- Spacer between a subsea saw's frame and its control panel. Seven carry the panel.
- Datum: the frame's outer surface. The panel's back is 120 mm from it.
- An M12 stainless bolt runs through panel and spacer into the frame, tightened to about 35 kN.
- Beside some spacers a 33.7 mm tube passes, with its centre 40 mm from the bolt's axis.
- An underwater vehicle may pull sideways on the panel with 2.2 kN.
- The spacers sit in seawater between painted steel parts, and can't be repainted without taking the panel off.
- Aluminium anodes are bolted to the frame.
- 28 a year.

The bolt's tension clamps the spacer, and sideways pull tries to tip it. Even if two spacers took all 2.2 kN over 120 mm, each would see 132 N m. A 30 mm post under 35 kN starts to open at its edge only at about 150 N m, so the joint stays shut. The same diameter leaves 8 mm to the tube that passes.

At the chamfered end faces the clamping stress is about 75 MPa, which 316 stainless bears. Paint under that pressure would creep and crack, and the bolt, which is stretched by only about 0.2 mm, would lose tension. So the spacer is left unpainted, and the frame and the panel must be masked before they are painted, 30 mm across round each bolt hole. The panel's front must be masked too, 20 mm across, since the bolt's 18 mm head presses there with about 310 MPa. In seawater 316 can corrode in the crevices at its ends, and the bare seats would rust; the frame's anodes protect both through the metal contact.

The post is cut from bright 30 mm bar, so only the ends and the hole are machined. Both ends are faced to a length of 120 mm, since all seven must match for the panel to lie flat. The 13.5 mm hole is drilled from both ends, and clears the bolt by 1.5 mm.

The model, in CadQuery:

```python
"""Panel post."""

import cadquery as cq

CLEAR = {4: 4.5, 5: 5.5, 6: 6.6, 8: 9, 10: 11, 12: 13.5, 16: 17.5, 20: 22}
FACE_Y = 130
PANEL_Y = 250
POST_D = 30

result = (
    cq.Workplane("XY")
    .circle(POST_D / 2)
    .extrude(PANEL_Y - FACE_Y)
    .edges("%CIRCLE")
    .chamfer(1)
    .faces(">Z")
    .workplane()
    .hole(CLEAR[12])
)
```
